This upright wall closes the coupling-remote side of a water turbine's welded steel casing. The casing is open to the tailrace, so there is spray inside but no pressure.

Heights count from the base frame's top, lengths from the vertical plane through the shaft, rear positive.

- The wall stands at 0 mm, and the decks rest on it at 384 mm.
- The rear wall's inner face is at 508 mm. The front wall's folded outer face, extended, meets our outer side at −415 mm.
- A half-round bearing trough, 260 mm outside, is centred at 0, height 404 mm.
- The nozzle barrel, 284 mm outside, runs at 22.5° to the wall. Its axis meets the plane of our inner face at −635 mm, height 229 mm.
- The deflector's sleeve, 64 mm outside, crosses the inner face at −216 mm, height 109 mm, square to the barrel's axis. It brings in about 4 kN.

We build 40 turbines a year, with one such wall in each.

Of the parts that this wall has to join, two pass through it at a slant. At 40 a year, flat S235 plate, 12 mm thick, suits: it is cut to outline without a pattern and welds readily to the rest of the casing.

The plate is 923 × 384 mm. The trough sits in a notch of 130.5 mm radius, open at the top because the shaft's axis lies 20 mm above the plate.

The barrel leaves through the front edge. At 22.5° its round section becomes an ellipse, 142 / sin 22.5° = 371 mm in half-length. I cut it square to the plate, 0.5 mm clear of the barrel at the inner face. The slant then opens a groove on the outside for the weld.

The sleeve's hole is bored along the sleeve's own axis. Cut square, it would have to be 12 × tan 22.5° = 5 mm longer to let the sleeve through, and would leave gaps round it.

The three openings leave 0.5 mm of play all round. With the very outline of the part that enters it, an opening would keep out a part slightly over size. So the notch has a radius of 130.5 mm, the sleeve's hole is 65 mm across, and the barrel's ellipse has half-axes of 142.5 / sin 22.5° = 372 mm and 142.5 mm. The wall doesn't centre these parts, so each is set to its own axis before it is tacked.

The part in FreeCAD (millimetres):

```python
"""Right wall, lying on its inner face: x is the brief's length, y its height, and z runs outward."""

import math
import FreeCAD as App
import Part
from FreeCAD import Vector

BASE_T = 36
CASE_W, CASE_L, CASE_H = 720, 1040, 440
WALL = 12
DECK_T = 20
WALL_H = CASE_H - DECK_T - BASE_T
TROUGH_T = 10
LABYRINTH_R = 120
RUNNER_X = 85
PITCH_D = 350
JET_ANGLE, JET_REACH = 22.5, 555
JET_H = CASE_H - PITCH_D / 2
FLANGE_T = 26
HOLDER_T = 14
RING_T = 26
RING_S = -FLANGE_T - HOLDER_T
CORNER_S = RING_S - RING_T
BARREL_D = 284
PIVOT = (-255, -120)
PIVOT_HUB_D = 64
PLAY = 0.5  # all round each part that enters the wall, as it may be slightly over size
JET_SIN, JET_COS = math.sin(math.radians(JET_ANGLE)), math.cos(math.radians(JET_ANGLE))


def corner_y(x, s=CORNER_S):
    """The length at which a plane square to the barrel's axis, at s along it, meets x; here x is a place along the shaft."""
    return ((x - RUNNER_X) * JET_SIN - JET_REACH - s) / JET_COS


SLEEVE_HOLE = Vector(corner_y(CASE_W / 2 - WALL, PIVOT[0]), JET_H + PIVOT[1] - BASE_T, 0)  # on the inside of the right wall

front, rear, x = corner_y(CASE_W / 2), CASE_L / 2 - WALL, CASE_W / 2 - WALL
wall = Part.makeBox(rear - front, WALL_H, WALL, Vector(front, 0, 0))
wall = wall.cut(Part.makeCylinder(LABYRINTH_R + TROUGH_T + PLAY, WALL, Vector(0, CASE_H - BASE_T, 0)))

# the nozzle barrel passes at a slant
barrel = Part.Ellipse(Vector((RUNNER_X - x) * JET_COS / JET_SIN, JET_H - BASE_T, 0), (BARREL_D / 2 + PLAY) / JET_SIN, BARREL_D / 2 + PLAY)
wall = wall.cut(Part.Face(Part.Wire(barrel.toShape())).extrude(Vector(0, 0, WALL)))

axis = Vector(JET_SIN, 0, JET_COS)
wall = wall.cut(Part.makeCylinder(PIVOT_HUB_D / 2 + PLAY, 80, SLEEVE_HOLE - axis * 40, axis))  # for the deflector sleeve

result = wall
Part.show(result)
```
